We hang a 15 kg wire spool beside a robot's turret, and this piece joins the two. With spindle and case the load is 18 kg, centred 63 mm out from the bracket's outer face. Someone changing a spool may also push or pull on it with 250 N, square to that face. The turret swings at up to 163°/s.

Take the lower turret screw as origin, x rearward, z up, mm:
- Turret lug: flat, x ±18, z −40 to 56; M10 at (0,0) and (0,32).
- Spindle: axis (57,190), 20 diameter with two level flats 17 apart, which must not turn; screwed up from behind.
- Spool case: two M5 screws from the front at (133.5,213.5) and (13.5,123).
- Wire guide: two M8 screws from behind at (225,245) and (252,239).

300 a year, in a welding shop.

All the interfaces lie in one plane, so a flat plate does the job without bends or welds. I cut it by laser from S235, 7.94 mm thick.

The worst section runs through the upper turret screw, where an 11 mm hole leaves 29 of 40 mm. The hanging weight bends it out of plane with 18 × 9.81 × 0.067 = 12 N m. A 250 N pull at the spindle, 158 mm higher, adds 40. Over 29 × 7.94² / 6 = 305 mm³ that makes about 170 MPa, below the yield of 235. The plate also gives the M5 case screws enough thread, so they need no nuts behind.

Above the lug the outline widens round the spindle, then runs out as an arm to the wire guide. A 20.3 × 17.3 window keys the spindle's flats. The M5 holes are tapped in a jig, edges are chamfered and the plate is powder coated.

The model, in build123d:

```python
"""Spool bracket. The lower turret screw is at (56, 238); x runs rearward, y up, and z = 0 is the face on the turret's lug."""

import math
from typing import NamedTuple
from build123d import *

STOCK = 3  # on machined faces of castings
LEAD_IN = 0.5
RING_LEAD = (2.5, 20)  # length and angle of the lead-in that squeezes an O-ring
PITCH = {3: 0.5, 4: 0.7, 5: 0.8, 6: 1, 8: 1.25, 10: 1.5, 12: 1.75, 14: 2, 16: 2}  # ISO 261
TAP_DRILL = {3: 2.5, 4: 3.3, 5: 4.2, 6: 5, 8: 6.8, 10: 8.5, 12: 10.2}
CLEARANCE = {3: 3.4, 4: 4.5, 5: 5.5, 6: 6.6, 8: 9, 10: 11, 12: 13.5, 14: 15.5}  # ISO 273
WAYS = {"+X": (1, 0, 0), "-X": (-1, 0, 0), "+Y": (0, 1, 0), "-Y": (0, -1, 0), "+Z": (0, 0, 1), "-Z": (0, 0, -1)}
ABOVE = (Align.CENTER, Align.CENTER, Align.MIN)
CUT = Mode.SUBTRACT


def across(axis, level):
    """The sketch plane across an axis at that level; its two coordinates are the other two, in the order x, y, z."""
    return {"X": Plane.YZ.offset(level), "Y": Plane.XZ.offset(-level), "Z": Plane.XY.offset(level)}[axis]


def seat(way, level, spot=(0, 0), turn=0):
    """The place of a part whose own z points that way."""
    plane = across(way[1], level)
    return Plane(plane.from_local_coords(spot), x_dir=plane.x_dir, z_dir=WAYS[way]).location * Rot(0, 0, turn)


def polar(radius, angle, centre=(0, 0)):
    return (centre[0] + radius * math.cos(math.radians(angle)), centre[1] + radius * math.sin(math.radians(angle)))


def corners(points):
    """An anticlockwise polygon (u, v, corner radius) as the circles that it runs round; hollow corners get a negative radius."""
    circles = []
    for before, (u, v, r), after in zip(points[-1:] + points, points, points[1:] + points[:1]):
        a, b = (Vector(before[:2]) - Vector(u, v)).normalized(), (Vector(after[:2]) - Vector(u, v)).normalized()
        centre = Vector(u, v) + (a + b) * (r / abs(a.cross(b).Z))
        circles.append((centre.X, centre.Y, math.copysign(r, b.cross(a).Z)))
    return circles


def oblong(u0, u1, v0, v1, r):
    return corners([(u0, v0, r), (u1, v0, r), (u1, v1, r), (u0, v1, r)])


def arcs(circles, inset=0):
    """Start, middle, end and radius of each arc of the outline that runs anticlockwise round the circles."""
    circles = [(u, v, r - inset) for u, v, r in circles]
    normals = []
    for (u0, v0, r0), (u1, v1, r1) in zip(circles, circles[1:] + circles[:1]):
        normals.append(math.degrees(math.atan2(v1 - v0, u1 - u0) - math.acos((r0 - r1) / math.hypot(u1 - u0, v1 - v0))))
    runs = []
    for (u, v, r), enter, leave in zip(circles, normals[-1:] + normals, normals):
        swept = (leave - enter) % 360 if r > 0 else -((enter - leave) % 360)
        runs.append((*(polar(r, enter + swept * share, (u, v)) for share in (0, 0.5, 1)), r))
    return runs


def outline(circles, inset=0):
    runs, edges = arcs(circles, inset), []
    for (start, middle, end, _), following in zip(runs, runs[1:] + runs[:1]):
        edges += [Edge.make_three_point_arc(start, middle, end), Edge.make_line(end, following[0])]
    return Face(Wire(edges))


def slab(axis, circles, start, end, inset=0, mode=Mode.ADD):
    """The outline, extruded along an axis."""
    extrude(across(axis, start) * outline(circles, inset), amount=end - start, dir=WAYS["+" + axis], mode=mode)


def turned(points, way="+Z", spot=(0, 0), mode=Mode.ADD, arc=360):
    """A profile of (radius, level) or (radius, level, fillet), revolved about the axis through the spot."""
    with BuildSketch(Plane.XZ) as section:
        Polygon(*[p[:2] for p in points], align=None)
        for r, level, size in [p for p in points if len(p) == 3]:
            fillet(section.vertices().sort_by_distance((r, level))[0], size)
    place = seat(way, 0, spot)
    revolve((place * section.sketch).faces(), Axis(place.position, WAYS[way]), arc, mode=mode)


class Bores(NamedTuple):
    """Like holes that open toward way, from a face at that level. kind: plain, through, reamed, seat (H7, with a lead-in), ring seat (with a lead-in for an O-ring),
    tapped or tapped through. fine: the pitch of a fine thread. frame: the one in which slanted holes are given."""

    way: str
    level: float
    spots: list
    d: float
    depth: float
    kind: str = "plain"
    fine: float = 0
    frame: Location = Pos()

    def places(self, lift=0):
        return [self.frame * seat(self.way, self.level, spot) * Pos(0, 0, lift) for spot in self.spots]

    def pitch(self):
        return self.fine or PITCH.get(self.d, 0)

    def tap_drill(self):
        return self.d - self.fine if self.fine else TAP_DRILL[self.d]

    def cut(self):
        r = self.d / 2
        wall = [(r, STOCK + 1), (r, -self.depth)]
        if self.kind.endswith("seat"):
            length, angle = RING_LEAD if self.kind == "ring seat" else (LEAD_IN, 45)
            mouth = r + length * math.tan(math.radians(angle))
            wall = [(mouth, STOCK + 1), (mouth, 0), (r, -length), (r, -self.depth)]
        if self.kind == "tapped":
            core, bottom = self.tap_drill() / 2, -self.depth - 3 * self.pitch()
            wall += [(core, -self.depth), (core, bottom), (0.01, bottom - 0.6 * core)]
        with BuildPart() as tool:
            turned([(0, STOCK + 1), *wall[: -1 if self.kind == "tapped" else None], (0, wall[-1][1])])
        add([place * tool.part for place in self.places()], mode=CUT)


SPOOL_FACE = -146
SPOOL_SPOTS = [(56, 238), (56, 270)]


def plate(circles, thickness, holes, windows=()):
    """A flat piece on z = 0, with (diameter, spots) holes."""
    with BuildPart() as flat:
        slab("Z", circles, 0, thickness)
        for window in windows:
            slab("Z", window, 0, thickness, mode=CUT)
        for d, spots in holes:
            with Locations(*spots):
                Cylinder(d / 2, thickness, align=ABOVE, mode=CUT)
    return flat.part


def centred(length, width, r, centre=(0, 0)):
    return oblong(centre[0] - length / 2, centre[0] + length / 2, centre[1] - width / 2, centre[1] + width / 2, r)


SPOOL_CENTRE = (113, 428)
SPOOL_PLATE = 7.94
SPOOL_BACK = SPOOL_FACE - SPOOL_PLATE
SPOOL_COVER = (158, 61, 1.2)  # radius, depth, wall as formed from 2 mm sheet
SPINDLE_D, SPINDLE_FLATS = 20, 17
SPINDLE_WINDOW = (SPINDLE_D + 0.3, SPINDLE_FLATS + 0.3, 4)  # keys the spindle in the bracket
GUIDE_SPOTS = [(281, 483), (308, 477)]
WIRE_OUT = (SPOOL_BACK - 48, 500)  # across the robot, and up
WIRE_ANGLE = math.degrees(math.asin((WIRE_OUT[1] - SPOOL_CENTRE[1]) / SPOOL_COVER[0]))
SPOOL_BRACKET = [(56, 240, 20), (106, 330, -30), (136, 415, 34), (312, 480, 16), (268, 500, 14), (100, 436, 36), (56, 330, 20)]
SPOOL_BRACKET_HOLES = [(CLEARANCE[10], SPOOL_SPOTS), (9, GUIDE_SPOTS)]
SPOOL_BRACKET_WINDOW = centred(*SPINDLE_WINDOW, SPOOL_CENTRE)
TRAY_SCREWS = (80, (-10, 210))  # radius, and angles from the wire's way out
TRAY_THREADS = Bores("+Z", SPOOL_PLATE, [polar(TRAY_SCREWS[0], WIRE_ANGLE + angle, SPOOL_CENTRE) for angle in TRAY_SCREWS[1]], 5, SPOOL_PLATE, "tapped through")

with BuildPart() as bracket:
    add(plate(SPOOL_BRACKET, SPOOL_PLATE, SPOOL_BRACKET_HOLES, [SPOOL_BRACKET_WINDOW]))
    TRAY_THREADS.cut()

result = bracket.part
```
